- The root of a decoy's spinning wing: it takes the blade for good, and slips on and off the drive by hand.
- Datum: the end face of the drive's steel tip, distances outward along the axis.
- Drive: tip 6 mm across with a 1 mm end chamfer; a collar face at -15; a 2 mm cross pin at -9 that reaches 5.3 mm from the axis on one side.
- Magnet: 6 mm across, 4 mm long, its face at 0 against the tip. It must not fall out when the wing is off.
- Blade: a round stem from 4 outward, growing from 6.1 to 6.7 mm at 32. From 13 on a flat blade, 3.5 mm thick, spreads to both sides in the pin's plane.
- Loads: 4 N at 118, square to the blade; 0.23 N m; 750 rpm.
- 40,000 a year, outdoors.

One small tube has to hold a tip, a magnet and a blade in line. Injection-moulded PP-GF30 is stiff enough and can be welded to a blade of the same plastic.

The hub is 46 mm long and about 11 mm across, so the pin's end at 5.3 mm stays just inside it. The bore is 6.1 mm for the 6 mm tip. One slot, 2.3 mm wide and 7 mm deep, takes the pin; with a single slot the wing goes on one way only. At stall the slot's side carries 0.23 / 0.0042 = 55 N on about 4.5 mm², or 12 MPa.

Between the sockets a lip of 4.8 mm bore stops the magnet, while the chamfered tip reaches through to touch it. The stem then shuts the magnet in from behind.

The outer 19 mm is a fork round the blade. Its gap is 3.6 mm at the root but, with the mould's draft, 4.0 mm at the end, so plain cheeks would leave the 3.5 mm blade 0.1 to 0.5 mm of play and the weld nothing to melt. Each cheek therefore has a sharp ridge along either side of the stem. Ridges that began partway along would lock the mould's core in, so these start at the fork's root and stop 2 mm short of its end. Their crests are 3.4 mm apart at the root and 3.53 mm at their outer ends: the blade enters freely, then crushes them by up to 0.05 mm a side, which holds it for the weld. The welding tool presses the cheeks in by the 0.05 mm that they stand clear of the stem, so that the ridges melt along their whole length; at 6 GPa this bends a cheek to about 3 x 6000 x 0.05 x 1.8 / 19² = 4.5 MPa. The wind's moment at the magnet, 4 x 118 = 472 N mm, gives about 4 MPa.

The model, in CadQuery:

```python
"""Wing hub. One end slips over the adapter, which is the drive's steel tip, and its pin; the other is a fork for the blade.
z = 0 is the hub's mouth, 14 mm inward of the tip's end face, and z runs outward. The constants count from the decoy's middle, where the tip ends at 76.
cored: how much smaller the socket is before it is drilled; 0 gives the finished hub."""

import math
import cadquery as cq

DRAFT = 0.6
SHUT_OFF = 3.5  # the lean of an edge along which one half of a mould shuts on the other
LEAN, SHUT_LEAN, DRILL_POINT = (math.tan(math.radians(angle)) for angle in (DRAFT, SHUT_OFF, 31))
LEAD_IN = 0.5
ADAPTER_END = 76
PIN_Y = 67
PIN_D = 2
HUB_D, HUB_Y, HUB_END, HUB_BORE, HUB_SLOT = 11, 62, 108, 6.1, 2.3
HUB_FLARE = 8  # over this length it widens toward its mouth
MAGNET_LIP = (4.8, 0.3)
FORK_PLAY = 0.1
RIDGE_GAP, RIDGE_APART, RIDGE_SIDE, RIDGE_DRAFT = 3.4, 7, 0.8, 0.15  # the weld's ridges: between facing crests at the root, across the stem, side of the square bar, and draft
ROOT_Y = 89
STEM_D = 6.7
SOCKET_L = ADAPTER_END - HUB_Y - MAGNET_LIP[1] - (HUB_BORE - MAGNET_LIP[0]) / 2 * DRILL_POINT
BLADE_T = 3.5
cored = 0

long, fork, seat = HUB_END - HUB_Y, HUB_END - ROOT_Y, ADAPTER_END - HUB_Y
bore, stem, tip = (HUB_BORE - cored) / 2, (STEM_D + FORK_PLAY) / 2, HUB_D / 2 - (long - HUB_FLARE) * LEAN
floor, lip = bore - SOCKET_L * LEAN if cored else bore, MAGNET_LIP[0] / 2
hub = (
    cq.Workplane("XZ")
    .polyline([
        (lip, seat), (lip, SOCKET_L + (floor - lip) * DRILL_POINT), (floor, SOCKET_L), (bore, LEAD_IN + cored / 2), (HUB_BORE / 2 + LEAD_IN, 0),
        (HUB_D / 2 + HUB_FLARE * SHUT_LEAN, 0), (HUB_D / 2, HUB_FLARE), (tip, long - 2), (tip - 0.8, long), (stem + 0.3, long), (stem, long - 0.3),
        (stem - (long - seat) * LEAN, seat),
    ])
    .close()
    .revolve(360, (0, 0, 0), (0, 1, 0))
)

half = (BLADE_T + FORK_PLAY) / 2
blade_slot = (
    cq.Workplane("XZ")
    .polyline([(-half, long - fork), (half, long - fork), (half + fork * LEAN, long), (-half - fork * LEAN, long)])
    .close()
    .extrude(HUB_D, both=True)
)

# the weld's ridges: square bars sunk in the cheeks, with one edge out toward the blade
ridges = (
    cq.Workplane("XY")
    .workplane(offset=long - fork)
    .rarray(RIDGE_GAP + RIDGE_SIDE * math.sqrt(2), RIDGE_APART, 2, 2)
    .polygon(4, RIDGE_SIDE * math.sqrt(2))
    .extrude(fork - 2, taper=RIDGE_DRAFT)
)

# the pin's slot, flared at its mouth
half, deep = HUB_SLOT / 2, PIN_Y - HUB_Y + PIN_D
pin_slot = (
    cq.Workplane("XZ")
    .polyline([(-half - 0.6, 0), (half + 0.6, 0), (half + deep * LEAN, 1), (half, deep), (-half, deep), (-half - deep * LEAN, 1)])
    .close()
    .extrude(-HUB_D)
)

result = hub.cut(blade_slot).union(ridges).cut(pin_slot)
```
